- Stiffens a thin sheet-steel hood under its two hinges, and gives two gas springs their upper anchorage.
- Datum: hinge axis, middle of the hood; x right, y back, z up.
- The hood's top has its inner face at z -9.5 and ends at y -1. Its sides' inner faces are at x ±223.5. The top's front corners are cut off at 45°, and from there a welded sheet slopes down at 64°. At z -9.5 the inner faces of these sheets pass through x ±209, y -24.7.
- Four M5 hinge screws come from below, at x ±147 and ±175, y -16.
- Each gas spring has a ball stud with M6 thread at y -1, z -45. The stud seats at x ±212 and points inward; the ball's centre is 9 mm from the seat. Its nut is 7 mm high.
- The fixed roof's own stiffener begins at y 3, with the underside of its flat at z -12.5. Its ears hang down at x ±212 to ±215, with their front edge at y 16 as far down as z -82.
- Each spring pushes with up to 38 N, in the plane of the hood's swing.
- Dry indoor air; 150 a year.

One strip can do both jobs: a flat 430 x 22 mm under the hood's top, with an ear bent down at each end. It is 3 mm DC01 steel, laser cut, folded twice and zinc plated.

The ears' outer faces are at x ±215. The stud nut then ends at 222, 1.5 mm inside the hood's side.

The spring pushes off centre: 38 N at 10.5 mm from the middle of the ear is 400 N mm. At the stud hole, 15.8 mm of width remain, so the stress is 400 / (15.8 x 3² / 6) = 17 MPa. The steel yields above 140.

The flat ends at y -3, 6 mm short of the roof's stiffener. The ear reaches back to y 8 only well below that stiffener's flat, to surround the stud, and stays 8 mm in front of its ears. Holes are 5.5 mm for the hinge screws and 6.5 mm for the studs.

The flat's front corners are cut off by 3 mm at 45°. Left square, at x ±209, y -25, they would run 0.3 mm into the hood's sloping corner sheets; cut, they are 1.7 mm clear. The ears' upright front edges are at y -19, which leaves the bends 1.6 mm clear of the same sheets. At y -21 it would be only 0.3 mm, which folding and welding can use up. The bends are 16 mm wide, still a little more than what remains at the stud holes.

The model, in FreeCAD:

```python
"""Hood bar. The origin is 100 mm in front of the hinge axis and 433 mm below it, in the middle of the hood; the axes point as in the brief."""

import FreeCAD as App
import Part
from FreeCAD import Vector

TOP_Z = 425
SKIN, PLATE = 1.5, 3  # thickness of the hood's sheet and of this bar
CORNER = 3  # cut off the flat's front corners, to clear the hood's sloping sheets
CEILING_Z = TOP_Z - SKIN
HINGE_X = 161
HINGE_Y = 100
BARREL = 16
HINGE_Z = TOP_Z + BARREL / 2
STAY_X = 215
STAY_TOP = (-1, -45)  # from the hinge
STAY_A = (HINGE_Y + STAY_TOP[0], HINGE_Z + STAY_TOP[1])
X, Y, Z = Vector(1, 0, 0), Vector(0, 1, 0), Vector(0, 0, 1)
SIDES = (-1, 1)


def polygon(points):
    return Part.Face(Part.makePolygon(points + points[:1]))


def bore(shape, d, places, depth=10):
    return shape.cut([Part.makeCylinder(d / 2, depth, p, way) for p, way in places])


STUDS = [(Vector(s * (STAY_X - PLATE), *STAY_A), X * s) for s in SIDES]
HINGE_SCREWS = [(Vector(s * HINGE_X + x, HINGE_Y - 16, CEILING_Z - PLATE), Z) for s in SIDES for x in (-14, 14)]


def make_stay_bar(y0, y1, ear, eye, screws):
    """A backing bar under the hinges, with an ear at each end for a gas spring's ball stud."""
    outer = 2 * PLATE  # outside radius of the bends
    bend_x, bend_z = STAY_X - outer, CEILING_Z - outer
    plate = polygon([
        Vector(CORNER - bend_x, y0, CEILING_Z - PLATE),
        Vector(bend_x - CORNER, y0, CEILING_Z - PLATE),
        Vector(bend_x, y0 + CORNER, CEILING_Z - PLATE),
        Vector(bend_x, y1, CEILING_Z - PLATE),
        Vector(-bend_x, y1, CEILING_Z - PLATE),
        Vector(-bend_x, y0 + CORNER, CEILING_Z - PLATE),
    ]).extrude(Z * PLATE)

    # The bend is as wide as the top of the ear
    (e0, _), (e1, _) = ear[:2]
    section = polygon([
        Vector(bend_x, e0, CEILING_Z - PLATE),
        Vector(bend_x, e1, CEILING_Z - PLATE),
        Vector(bend_x, e1, CEILING_Z),
        Vector(bend_x, e0, CEILING_Z),
    ])
    bend = section.revolve(Vector(bend_x, 0, bend_z), Y, 90)
    wall = polygon([Vector(STAY_X, y, min(z, bend_z)) for y, z in ear]).extrude(X * -PLATE)

    ends = [bend, wall, bend.mirror(Vector(), X), wall.mirror(Vector(), X)]
    bar = plate.multiFuse(ends).removeSplitter()
    bar = bore(bar, 5.5, screws)
    return bore(bar, 6.5, eye)


y0, y1, (y, z) = HINGE_Y - 19, HINGE_Y - 3, STAY_A
ear = [(y0, CEILING_Z), (y1, CEILING_Z), (y1, z + 24), (y + 9, z + 6), (y + 9, z - 9), (y - 9, z - 9), (y0, z + 10)]

result = make_stay_bar(y0 - 6, y1, ear, STUDS, HINGE_SCREWS)
Part.show(result)
```
